When a sampling robot's carriage overruns, an arm on it hits a rubber buffer, 10 mm across with an M4 x 10 stud, and this part holds that buffer to the rear face of the beam, one at each end of travel, 300 a year. Taking the beam's top rear edge as datum, the buffer's axis runs along the beam 14 mm behind the face and 9 mm above the edge; the face is 82 mm high with a 4 mm aluminium wall. The blow is about 350 N along the beam, bearing blocks pass above the edge and overhang the face by 4 mm, and an energy chain runs 26 mm behind the face.

At 350 N this could be a bent bracket, but a solid block doesn't spring and is soon milled from aluminium bar. Mine is 14 mm thick, 20 mm deep and 78 mm high, which leaves 6 mm to the chain.

From 2 mm below the beam's edge upward the front is cut back by 8 mm, so the bearing blocks pass with 4 mm to spare. The neck left there is 12 x 14 mm. With the blow 11 mm above its foot, the stress is 350 x 11 / 392, about 10 MPa.

Two M4 screws, 38 mm apart, hold it to the beam. The blow tries to turn the block on its face, and the upper screw takes about 590 N sideways. Their heads are sunk 4.5 mm, out of the chain's way.

The buffer's M4 thread goes right through and the block is symmetrical, so the buffer can be screwed in from either side and one part serves both ends.

The model, in build123d:

```python
"""Stop block. Carries a buffer behind the beam, which is called the core here. Its origin is on the beam's rear face at the block's foot, 63 mm below the beam's top rear edge; CORE_TOP lies 2 mm below that edge."""

from build123d import *

RIGHT = (1, 0, 0)
FRONT = (0, -1, 0)
X_RANGE = (-200, 606)
CLEAR = {3: 3.4, 4: 4.5, 5: 5.5, 6: 6.6, 8: 9}
COUNTERBORE = {3: 6.5, 4: 8, 5: 9.5, 8: 14}
COLUMN_TOP = 413
CORE_Y0 = 270
CORE_D = 100
CORE_H = 80
CORE_Y1, CORE_TOP = CORE_Y0 + CORE_D, COLUMN_TOP + CORE_H
CARRIAGE_Y1 = 378
BUFFER_L = 8
OVERTRAVEL = 1
TOW_X0 = -256
TOW_X1 = -200
STOP_BLOCK_T, STOP_BLOCK_D, STOP_BLOCK_Z0, STOP_BLOCK_Z1, X_BUFFER_Y, X_BUFFER_Z = 14, 20, 432, 510, 384, 504
STOP_BLOCK_X = (TOW_X0 + X_RANGE[0] - OVERTRAVEL - BUFFER_L - STOP_BLOCK_T / 2, TOW_X1 + X_RANGE[1] + OVERTRAVEL + BUFFER_L + STOP_BLOCK_T / 2)
STOP_BLOCK_SCREWS = [(x, CORE_Y1, STOP_BLOCK_Z0 + z) for x in STOP_BLOCK_X for z in (8, 46)]


def rounds(points, way, d, length, mode=Mode.ADD):
    """Cylinders that start at the points and run along way."""
    with Locations(*[Plane(Vector(p), z_dir=way) for p in points]):
        Cylinder(d / 2, length, align=(Align.CENTER, Align.CENTER, Align.MIN), mode=mode)


def holes(points, way, d, depth):
    rounds(points, way, d, depth, Mode.SUBTRACT)


def counterbored(points, way, m, sink, depth):
    holes(points, way, CLEAR[m], depth)
    holes(points, way, COUNTERBORE[m], sink)


def rect(us, vs, radius=0, mode=Mode.ADD):
    """A rectangle between two u and two v of the open sketch."""
    with Locations((sum(us) / 2, sum(vs) / 2)):
        size = [abs(b - a) for a, b in (us, vs)]
        RectangleRounded(*size, radius, mode=mode) if radius else Rectangle(*size, mode=mode)


h, step = STOP_BLOCK_Z1 - STOP_BLOCK_Z0, CARRIAGE_Y1 - CORE_Y1
with BuildPart() as stop:
    with BuildSketch(Plane.YZ) as outline:
        rect((0, STOP_BLOCK_D), (0, h))
        rect((-10, step), (CORE_TOP - STOP_BLOCK_Z0, h + 10), 4.5, Mode.SUBTRACT)
    extrude(amount=STOP_BLOCK_T / 2, both=True)
    holes([(-STOP_BLOCK_T / 2, X_BUFFER_Y - CORE_Y1, X_BUFFER_Z - STOP_BLOCK_Z0)], RIGHT, 4, STOP_BLOCK_T)
    counterbored([(0, STOP_BLOCK_D, p[2] - STOP_BLOCK_Z0) for p in STOP_BLOCK_SCREWS[:2]], FRONT, 4, 4.5, STOP_BLOCK_D)

result = stop.part
```
